The head of a guard switch takes the key and covers the mechanism that the key works. Datum: centre of its open end, which sits on a 25 mm square body; the head extends to -x, z is up (mm).
- Four 2.5 screws, heads Ø4.75 x 2.1, on a 19.4 square. They reach 8.2 into the body and are 30 long. The head must fit in four positions.
- Key: 2 thick, 12.4 wide, tapering to 8.2 at its tip. It enters along x at z -6.6, or downwards at x -17.9, up to 0.5 out of line, and must stay close to the cam.
- Cam: radius 9, 4.4 thick, axis along y at x -11.3.
- A plastic support with a 20.6 square base presses in, one way round only. The head must shut in its pin, Ø3 x 20 on the cam's axis, and two Ø3 stubs at x -14.7, z 8.7, free at the top. The stubs carry two locks, whose dogs swing up to z 10.8 between x -13.5 and -5.7, within 6.3 of the middle.
- Knocks from the key; daily washing.
- 30,000 a year.

Knocks and washing ask for stainless 316. The hollow and two funnels would be slow to mill, so the head is metal injection moulded. The hollow and the end slot lie along the pull, and only the upper slot needs a slide. The flat open end is the face it stands on for sintering.

- Shell: 24.9 mm square and 24 mm long, with 2 mm side walls, thinned to 1.4 mm above the dogs and 1 mm beside the screws, and a 2.2 mm end wall, even enough to sinter.
- Slots: the mouths are 4 and 4.6 mm high and narrow to 2.5 mm, so a 2 mm key can start at least 1 mm off centre. Across its width, its tapered tip finds the way in.
- Rails: a pair behind each slot keeps the key at the cam. The lower pair also lets the support in one way only.
- Screws: their heads sit in recessed corners, just below the end face.
- Inner walls: 20.9 mm apart at the mouth, they close the ends of the 20 mm pin and the tops of the stubs' bearings. A recess 0.6 mm deep in the upper one clears the dogs by nearly 0.2 mm.

The part in build123d (millimetres):

```python
"""Head. The origin is the middle of its open end."""

from math import radians, tan
from build123d import *

DRAFT = 0.6
SLOPE = tan(radians(DRAFT))
PLAY = 0.15
SIDES = (-1, 1)
HEAD_L, HEAD_W, END_WALL, HEAD_SCREW_PITCH, RECESS_R = 24, 24.9, 2.2, 19.4, 2.8
TOP_SLOT_L, TOP_SLOT_W, END_SLOT_L, END_SLOT_W, KEY_OFFSET = 14.5, 4.6, 13, 4, 6.6
HEAD_WALL = 2
HEAD_HOLE_D = 2.9
THROAT, FUNNEL_L, RAIL_Y, RAIL_W, DOG_ROOM = 2.5, 1.8, 6.4, 2.2, 0.6
HEAD_IN = HEAD_W - 2 * HEAD_WALL
SEAT_X = END_WALL - HEAD_L
RAIL_OFFSET = KEY_OFFSET + THROAT / 2 + 0.05
CAM_X = -11.3
CHEEK_Y = 6.45
LOCK_PIVOT = Vector(-3.4, 8.7)


def corner_pads(radius):
    """Four squares that run out past the head's corners, rounded about the screws."""
    with BuildSketch() as pads:
        with GridLocations(HEAD_SCREW_PITCH + 2 * radius, HEAD_SCREW_PITCH + 2 * radius, 2, 2):
            RectangleRounded(4 * radius, 4 * radius, radius)
    return pads.sketch


def key_slot(mouth, length, width, depth):
    """A funnel that leads the key into its throat from 1 mm aside"""
    with BuildPart() as slot:
        for z, size in ((HEAD_W, (length, width, 0.7)), (0, (length, width, 0.7)),
                        (-FUNNEL_L, (END_SLOT_L, THROAT, 0.3)), (-depth, (END_SLOT_L, THROAT, 0.3))):
            with BuildSketch(mouth.offset(z)):
                RectangleRounded(*size)
        loft(ruled=True)
    return slot.part


def top_slot():
    return key_slot(Plane((CAM_X - KEY_OFFSET, 0, HEAD_W / 2 - PLAY), x_dir=(0, 1, 0)), TOP_SLOT_L, TOP_SLOT_W, HEAD_WALL + 0.3)


def head_hollow():
    """Two rails behind each slot hold the key to the cam; the lower pair lets the cam support in one way only"""
    lean = -SEAT_X * SLOPE
    with BuildPart() as hollow:
        with BuildSketch(Plane.YZ):
            Rectangle(HEAD_IN, HEAD_IN)
            with GridLocations(HEAD_SCREW_PITCH, HEAD_SCREW_PITCH, 2, 2):
                Circle(1.7)
            with Locations(*[(s * RAIL_Y, -HEAD_IN / 2) for s in SIDES]):
                Rectangle(RAIL_W - 2 * lean, HEAD_IN - 2 * (RAIL_OFFSET + lean), mode=Mode.SUBTRACT)
        extrude(amount=SEAT_X, taper=DRAFT)
        with BuildSketch(Plane.YZ):
            with Locations((0, HEAD_IN / 2)):
                Rectangle(2 * (CHEEK_Y + 0.3), 2 * DOG_ROOM)
        extrude(amount=CAM_X + LOCK_PIVOT.X + 0.5, taper=DRAFT)
        with BuildSketch(Plane.YZ.offset(SEAT_X)):
            add(corner_pads(RECESS_R + 1.8))
        extrude(amount=1.5, mode=Mode.SUBTRACT)
        with BuildSketch(Plane.YZ.offset(SEAT_X)):
            with GridLocations(2 * RAIL_Y + 0.2, 0, 2, 1):
                Rectangle(RAIL_W + 0.4, HEAD_IN)
        extrude(amount=CAM_X - RAIL_OFFSET - SEAT_X, mode=Mode.SUBTRACT)
    return hollow.part


with BuildPart() as head:
    with BuildSketch(Plane.YZ):
        RectangleRounded(HEAD_W, HEAD_W, 1.1)
    extrude(amount=-HEAD_L, taper=DRAFT)
    fillet(head.edges().group_by(Axis.X)[0], 0.5)
    with BuildSketch(Plane.YZ.offset(SEAT_X)):
        add(corner_pads(RECESS_R))
    extrude(amount=-END_WALL, mode=Mode.SUBTRACT)
    add(head_hollow(), mode=Mode.SUBTRACT)
    with BuildSketch(Plane.YZ.offset(-HEAD_L)):
        with GridLocations(HEAD_SCREW_PITCH, HEAD_SCREW_PITCH, 2, 2):
            Circle(HEAD_HOLE_D / 2)
    extrude(amount=2 * END_WALL, mode=Mode.SUBTRACT)
    end = Plane((-HEAD_L, 0, -KEY_OFFSET), x_dir=(0, 1, 0), z_dir=(-1, 0, 0))
    add([top_slot(), key_slot(end, END_SLOT_L, END_SLOT_W, HEAD_L + CAM_X - KEY_OFFSET)], mode=Mode.SUBTRACT)

result = head.part
```
